- Dark window across a robot's eyes: a depth camera looks out through it, and visitors shouldn't see in.
- Heights z and distances are from a point in the head's middle plane, 24 above and 2 behind the axis that the head nods about; y to the rear.
- The head's surface, which it must fit over, is close to an ellipse. Half width and distance ahead: 73 and 101 at z 17, 76 and 98 at z 55, 74 and 93 at z 85, 72 and 88 at z 96.
- Below, a clear face lies inside it from z 17 to 30 and is glued there.
- Above, it laps over a white skull from z 84 to 96.
- At the widest line a matching rear band continues it.
- The face's nose stays uncovered up to z 28.
- The camera's front is at y −70.5.
- Indoors, wiped often; 10 a year.

A window that is wiped often wants a hard, glossy face, so I take smoked acrylic, which scratches less than PETG. A 3 mm sheet, heated and draped over one simple mould with its edges held down, takes the double curve: it has to stretch by only about 5%, so it stays close to 3 mm. Vacuum forming won't do: a sheet clamped 152 mm wide would be drawn out to about 280 mm round the front, so that 5 mm would thin to 2.7 mm at best, and further as it also covers the mould's ends.

The visor covers the front half, from z 17 to 96. It ends 0.3 mm short of the widest line, which leaves a fine seam to the rear band. The sides lean in by 1.5°, so the part comes off its mould. Its inside stands 0.1 mm off the head's surface, as room for adhesive on the face.

A round notch of 20 mm radius, centred at z 8, frees the nose; it is cut in a jig after trimming. How well the camera sees through the smoked sheet has to be tested before the tint is fixed.

The part in build123d (millimetres):

```python
"""Visor."""

import math
from bisect import bisect
from build123d import *

X, Y, Z = Vector(1, 0, 0), Vector(0, 1, 0), Vector(0, 0, 1)


def polar(r, degrees):
    return r * math.cos(math.radians(degrees)), r * math.sin(math.radians(degrees))


WALL = 2
SEAM = 0.3
DRAFT = 1.5
HEAD = [  # from the brief's datum: z, x from and to, y from and to, fullness (2 is an ellipse), y of the widest line
    (-62, -20, 20, -78, 10, 2, -30), (-52, -38, 38, -88, 40, 2, -15), (-35, -55, 55, -93, 62, 2.1, 0), (-12, -66, 66, -97, 80, 2.1, 0), (2, -70, 70, -105, 87, 2, 0), (20, -73, 73, -100, 93, 2.2, 0),
    (55, -76, 76, -98, 99, 2.3, 0), (85, -74, 74, -93, 103, 2.3, 0), (105, -68, 68, -81, 102, 2.2, 0), (122, -55, 55, -58, 93, 2.1, 12), (133, -36, 36, -28, 76, 2, 22), (138, -19, 19, 0, 56, 2, 27), (140, -7, 7, 19, 39, 2, 28)]
VISOR_SPAN = (17, 96)
VISOR_WALL = 3
NOSE_NOTCH = (0, 8, 20)  # x, z, radius


def slab(outline, plane, start, end, mode=Mode.ADD):
    """Extrudes an outline on a plane between two heights above it."""
    extrude(plane.offset(start) * outline, amount=end - start, dir=plane.z_dir, mode=mode)


def disc(r, x=0, y=0):
    return Pos(x, y) * Face(Wire.make_circle(r))


def along_y(outline, y0, y1, mode=Mode.ADD):
    slab(outline, Plane.XZ, -y1, -y0, mode)


def row_at(rows, z):
    """The row at a height, on curves that pass through the given rows and never overshoot them."""
    k = min(max(bisect([r[0] for r in rows], z) - 1, 0), len(rows) - 2)

    def slope(i, c):
        rates = [(b[c] - a[c]) / (b[0] - a[0]) for a, b in zip(rows[max(i - 1, 0):i + 1], rows[max(i - 1, 0) + 1:i + 2])]
        return 2 * rates[0] * rates[-1] / (rates[0] + rates[-1]) if rates[0] * rates[-1] > 0 else 0

    h = rows[k + 1][0] - rows[k][0]
    t = (z - rows[k][0]) / h
    return [(1 + 2 * t) * (1 - t) ** 2 * rows[k][c] + t * (1 - t) ** 2 * h * slope(k, c) + t * t * (3 - 2 * t) * rows[k + 1][c] + t * t * (t - 1) * h * slope(k + 1, c) for c in range(1, 7)]


def on_row(row, angle):
    """A point of a section; the angle runs from the front (0) over the outer side (90). Both halves lean in from the widest line by the draft."""
    x0, x1, y0, y1, n, mid = row
    c, s = polar(1, angle)
    r = (abs(s) ** n + abs(c) ** n) ** (-1 / n)
    y = (mid - y0 if c > 0 else y1 - mid) * r * c
    return (x0 + x1) / 2 + ((x1 - x0) / 2 - math.tan(math.radians(DRAFT)) * abs(y)) * r * s, mid - y


def skin_points(rows, z, angles, out=0):
    """Points and normals of the skin at one height, moved out by a thickness."""
    here, below, above, found = row_at(rows, z), row_at(rows, z - 2), row_at(rows, z + 2), []
    for a in angles:
        run = Vector(on_row(here, a + 0.5)) - Vector(on_row(here, a - 0.5))
        flat = Vector(run.Y, -run.X).normalized()
        rise = (Vector(on_row(above, a)) - Vector(on_row(below, a))).dot(flat) / 4
        found.append((Vector(*on_row(here, a), z) + flat * out * math.hypot(1, rise), (flat - Z * rise).normalized()))
    return found


def half_section(rows, z, out, back, gap=0):
    """The front or the back half of a section, stopping short of the widest line by a gap."""
    points = [p for p, _ in skin_points(rows, z, [-90 + 180 * back + 11.25 * k for k in range(17)], out)]
    way = Y * (1 if back else -1)
    points[0], points[-1] = points[0] + way * gap, points[-1] + way * gap
    lean = X * math.tan(math.radians(DRAFT)) * (-1 if back else 1)
    step = abs(points[1].Y - points[0].Y)
    return Edge.make_spline(points, [(way + lean) * step, (lean - way) * step], parameters=list(range(17)), scale=False)


def stations(rows, z0, z1):
    """Heights at even steps along the skin."""
    fine = [z0 + (z1 - z0) * k / 200 for k in range(201)]
    edges, run = [row_at(rows, z)[:4] for z in fine], [0]
    for a, b in zip(edges, edges[1:]):
        run.append(run[-1] + math.hypot((z1 - z0) / 200, max(abs(u - v) for u, v in zip(a, b))))
    count = max(round(run[-1] / (5 if rows is HEAD else 9)), 4)
    spots = [(min(bisect(run, run[-1] * k / count), 200), run[-1] * k / count) for k in range(count + 1)]
    return [fine[i - 1] + (fine[i] - fine[i - 1]) * (s - run[i - 1]) / (run[i] - run[i - 1]) for i, s in spots]


def half_shell(rows, z0, z1, back, out=0, wall=WALL):
    sections = []
    for z in stations(rows, z0, z1):
        outer, inner = (half_section(rows, z, o, back, SEAM) for o in (out, out - wall))
        sections.append(Wire([outer, Edge.make_line(outer @ 1, inner @ 1), inner, Edge.make_line(inner @ 0, outer @ 0)]))
    return Solid.make_loft(sections)


back = 0

with BuildPart() as visor:
    add(half_shell(HEAD, *VISOR_SPAN, back, VISOR_WALL + 0.1, VISOR_WALL))
    if not back:
        along_y(disc(NOSE_NOTCH[2], *NOSE_NOTCH[:2]), -130, -60, Mode.SUBTRACT)

result = visor.part
```
